A stop button under a drone's nose cuts all its motors. The belly is curved there, the button needs a flat seat, and it must be replaceable from outside. This part joins the two.

- A base inside the shell offers a flat face pointing down, round an opening 38.6 × 21.6 (long side across, corner radius 6.3). The datum is this face on the switch's axis, in the middle of the opening.
- M3 threads in the base at 14 on either side of the axis.
- A hole of 19.5 in the base leaves room for the switch's nut.
- The belly's outside lies 7 under the face at the opening's front edge, 11 at the axis and 15 at the rear edge. The part continues it flush.
- Switch: M12 thread 12 long, flange 15 across, button reaching 4 below its seat, nut 14 across flats.
- A thumb pushes up with 50 N.
- Wet grass, spray; 60 a year.

One face has to follow a sloping belly and the other has to be flat. Nylon powder printing gives both in one piece without a mould, and paint matches it to the shell.

The outline is 38 × 21, with 0.3 of play all round. The flat top bears on the base, so the thumb's 50 N goes straight into the base and not through the screws.

A well 17 across rises from below and leaves a 4 mm seat with a 12.4 hole for the switch. The button then ends about 3 mm inside the belly, so flat ground does not press it.

The two M3 screws stand beside the well, with their heads in 6.2 recesses and 3 mm of nylon under them. With both out, plate, switch and nut come down together, and nobody needs to hold the nut inside.

CAD program (build123d, mm):

```python
"""Switch plate, in the drone's own axes: x to port, y aft from the nose, z up. The datum, the base's flat face on the switch's axis, lies at (0, 58, 155)."""

import math
from bisect import bisect
from functools import cache
from build123d import *

CLEARANCE = {3: 3.4, 4: 4.5, 5: 5.5}
POD = (
    (0, 3, 177, 180, 183, 0, 0, 0.55, 0.55),
    (20, 21, 161, 178, 200, 0.35, 0.25, 0.5, 0.5),
    (60, 43, 143, 183, 227, 0.4, 0.2, 0.5, 0.55),
    (130, 68, 127, 203, 263, 0.4, 0.1, 0.55, 0.63),
    (220, 88, 119, 228, 292, 0.35, 0.05, 0.58, 0.72),
    (330, 98, 116, 245, 305, 0.3, 0.03, 0.6, 0.78),
    (470, 98, 117, 249, 302, 0.25, 0.03, 0.6, 0.78),
    (620, 90, 127, 245, 286, 0.2, 0.03, 0.6, 0.76),
    (720, 76, 141, 240, 271, 0.15, 0.03, 0.6, 0.72),
    (830, 54, 172, 234, 261, 0.05, 0.03, 0.6, 0.62),
    (940, 30, 200, 229, 258, 0, 0, 0.6, 0.6),
)
SWITCH = SWITCH_Y, SWITCH_SEAT, SWITCH_WELL = 58, 151, 17
FITTING_PLATE, FITTING_SCREW, FITTING_THICK, FITTING_GRIP = (21, 4), 5.5, 4, 3  # how much longer and wider the plate is than the well, from the well's edge to a screw's axis, the seat's thickness, and the nylon under a screw's head


def pairs(*spots):
    return [(s * x, y) for x, y in spots for s in (1, -1)]


def across(y):
    """The plane square to the aircraft at y; its sketch has x to port and z up, and it faces forward."""
    return Plane.XZ.offset(-y)


def blend(rows, y):
    """The row at y, on curves that never overshoot the given rows and run round at the nose."""
    at = [math.sqrt(r[0] - rows[0][0]) for r in rows]
    s = math.sqrt(min(max(y, rows[0][0]), rows[-1][0]) - rows[0][0])
    k = min(bisect(at, s), len(rows) - 1) - 1
    h = at[k + 1] - at[k]
    t, out = (s - at[k]) / h, []
    for column in list(zip(*rows))[1:]:
        rates = [(b - a) / (v - u) for a, b, u, v in zip(column, column[1:], at, at[1:])]
        slopes = [rates[0], *(2 * p * q / (p + q) if p * q > 0 else 0 for p, q in zip(rates, rates[1:])), rates[-1]]
        out.append((1 + 2 * t) * (1 - t) ** 2 * column[k] + t * (1 - t) ** 2 * h * slopes[k] + t * t * (3 - 2 * t) * column[k + 1] + t * t * (t - 1) * h * slopes[k + 1])
    return out


def hull_poles(rows, y, inset=0):
    """Bezier poles (x, z) from keel to chine and from chine to crown, inset under the outside."""
    half, keel, chine, crown, lean_up, lean_down, full_up, full_down = blend(rows, y)
    if inset:
        near = [(blend(rows, y + inset * math.sin(a)), inset * math.cos(a)) for a in map(math.radians, range(-84, 85, 6))]
        half = min(r[0] - d * math.hypot(1, max(lean_up, lean_down)) for r, d in near)
        keel, crown = max(r[1] + d for r, d in near), min(r[3] - d for r, d in near)
    down, up = (chine - keel) * full_down, (crown - chine) * full_up
    return ([(0, keel), (half * full_down, keel), (half - lean_down * down, chine - down), (half, chine)],
            [(half, chine), (half - lean_up * up, chine + up), ((half - lean_up * up) * full_up, crown), (0, crown)])


def hull_section(rows, y, inset=0):
    with BuildSketch() as section:
        with BuildLine():
            for poles in hull_poles(rows, y, inset):
                Bezier(*poles)
                Bezier(*[(-x, z) for x, z in poles])
        make_face()
    return section.sketch


@cache
def hull(rows, inset=0):
    """A pod or boom body; with inset, the room inside it. Stations crowd toward a round nose."""
    round_nose = rows[0][1] < 5
    count, power = (24, 1.8) if rows is POD else (14, 1.6) if round_nose else (16, 1)
    first, last = rows[0][0] + (1.25 * inset if round_nose else 0), rows[-1][0]
    stations = [rows[0][0] + (last - rows[0][0]) * (k / count) ** power for k in range(count + 1)]
    stations = [first, *(y for y in stations if y > first + 1)]
    with BuildPart() as body:
        loft([across(y) * hull_section(rows, y, inset) for y in stations])
    return body.part


def slot(x, y, width, height, radius):
    with BuildSketch() as outline:
        with Locations((x, y)):
            RectangleRounded(width, height, radius)
    return outline.sketch


def discs(spots, d):
    with BuildSketch() as outline:
        with Locations(*spots):
            Circle(d / 2)
    return outline.sketch


def fitting_outline(fitting, grow=0):
    y, _, well = fitting
    return slot(0, y, well + FITTING_PLATE[0] + 2 * grow, well + FITTING_PLATE[1] + 2 * grow, 6 + grow)


def fitting_screws(fitting):
    y, _, well = fitting
    return pairs((well / 2 + FITTING_SCREW, y))


fitting = SWITCH
bore = discs([(0, 0)], 12.4)

y, seat, well = fitting
top = seat + FITTING_THICK
with BuildPart() as part:
    add(hull(POD))
    extrude(fitting_outline(fitting), top, mode=Mode.INTERSECT)
    extrude(discs([(0, y)], well), seat, mode=Mode.SUBTRACT)
    extrude(Pos(0, y) * bore, top, mode=Mode.SUBTRACT)
    extrude(discs(fitting_screws(fitting), 6.2), top - FITTING_GRIP, mode=Mode.SUBTRACT)
    extrude(discs(fitting_screws(fitting), CLEARANCE[3]), top, mode=Mode.SUBTRACT)

result = part.part
```
